- First gear on the motor shaft in each of six small gearboxes of a floor-cleaning robot; one pinion must suit all six.
- Shaft: 1.96 mm across, with a flat 0.25 mm deep over its last 3.4 mm.
- Drives plastic spur gears of module 0.5, 20° pressure angle: 40 teeth at 13.15 mm between centres, 56 teeth at 17.15 mm, 58 teeth at 17.65 mm. Their faces are 2.4 to 2.9 mm wide.
- Up to 14,000 rpm, both ways; 25 N mm at stall.
- Greased, in a closed case.
- 600,000 a year.

All three centre distances are 0.15 mm more than standard for 12 teeth, so the pinion has 12 teeth with a profile shift of 0.3. The shift also thickens the teeth at the root, where so few would be undercut. The tip circle is 7.3 mm and the root 5.05 mm, which leaves 1.5 mm of metal round the bore.

At stall the tooth force is 25 / 3 = 8.3 N. On a 2.9 mm face that bends the tooth with about 19 MPa, easy for brass. Free-cutting brass C360 also runs well on plastic and carries heat away from the fastest mesh. It is turned from bar, broached for the flat and hobbed on its bore, so the teeth run true at 14,000 rpm.

The 2 mm bore leaves 0.02 mm all round for retaining compound, and the flat takes the torque. A width of 3 mm covers the widest mating gear and fits on the 3.4 mm flat.

The model, in build123d:

```python
"""Pinion."""

import math
from build123d import *

DRAFT = 1
FINE = 0.5
PINION_TEETH = 12
PINION_SHIFT = 0.3
PINION_THINNING, WHEEL_THINNING = 0.03, 0.09  # of the teeth, for backlash
MOTOR_SHAFT = 2
MOTOR_FLAT = 0.25
PINION_WIDTH = 3


def polar(r, angle, about=(0, 0)):
    return about[0] + r * math.cos(math.radians(angle)), about[1] + r * math.sin(math.radians(angle))


def disc(d, *spots):
    with BuildSketch() as sketch:
        with Locations(*(spots or [(0, 0)])):
            Circle(d / 2)
    return sketch.sketch


def flatted(d, flat):
    """The section of a D shaft; the flat looks along x."""
    return disc(d) & oblong(-d, d / 2 - flat, -d, d)


def tab(width, depth, *spots, r=0):
    """Rectangles about their centres; a spot is a point or a location."""
    with BuildSketch() as sketch:
        with Locations(*(spots or [(0, 0)])):
            if r:
                RectangleRounded(width, depth, r)
            else:
                Rectangle(width, depth)
    return sketch.sketch


def oblong(x0, x1, y0, y1, r=0, grow=0):
    return tab(abs(x1 - x0) + 2 * grow, abs(y1 - y0) + 2 * grow, ((x0 + x1) / 2, (y0 + y1) / 2), r=r)


def level(piece, z):
    """Its flat faces at that height."""
    return piece.faces().filter_by(Plane.XY).filter_by_position(Axis.Z, z - 0.01, z + 0.01)


def prism(sketch, start, end, lean=DRAFT, on=Plane.XY, r=0):
    """The sketch extruded from start to end, its sides drafted by lean toward the end, whose edges r rounds."""
    solids = []
    for face in sketch.faces():
        with BuildPart() as block:
            extrude(Pos(Z=start) * face, amount=abs(end - start), dir=(0, 0, end - start))
            if lean:
                sides = [f for f in block.faces() if abs(f.normal_at().Z) < 0.5]
                draft(sides, Plane((0, 0, start), z_dir=(0, 0, end - start)), lean)
            if r:
                fillet(level(block, end).edges(), r)
        solids += (on.location * block.part).solids()
    return Part(solids)


def pocket(*sizes, **options):
    add(prism(*sizes, **options), mode=Mode.SUBTRACT)


def teeth_of(module, teeth):
    """Involute teeth of 20 degrees, the first on the x axis."""
    shift, pressure = PINION_SHIFT * (teeth == PINION_TEETH), math.radians(20)
    pitch = module * teeth / 2
    base, root, tip = pitch * math.cos(pressure), pitch - module * (1.25 - shift), pitch + module * (1 + shift)
    involute = lambda angle: math.tan(angle) - angle
    thickness = module * (math.pi / 2 + 2 * shift * math.tan(pressure)) - (PINION_THINNING if shift else WHEEL_THINNING)
    half = lambda r: math.degrees(thickness / 2 / pitch + involute(pressure) - involute(math.acos(min(base / r, 1))))
    radii = (root, (max(root, base) + tip) / 2, tip)
    edges = []
    for k in range(teeth):
        middle = 360 * k / teeth
        rising, falling = ([polar(r, middle + way * half(r)) for r in radii] for way in (-1, 1))
        edges += [Edge.make_three_point_arc(*rising), Edge.make_line(rising[2], falling[2]), Edge.make_three_point_arc(*falling[::-1])]
        edges.append(Edge.make_line(falling[0], polar(root, middle + 360 / teeth - half(root))))
    return Sketch([Face(Wire(edges))])


with BuildPart() as pinion:
    extrude(teeth_of(FINE, PINION_TEETH), amount=PINION_WIDTH)
    pocket(flatted(MOTOR_SHAFT, MOTOR_FLAT), 0, PINION_WIDTH, 0)

result = pinion.part
```
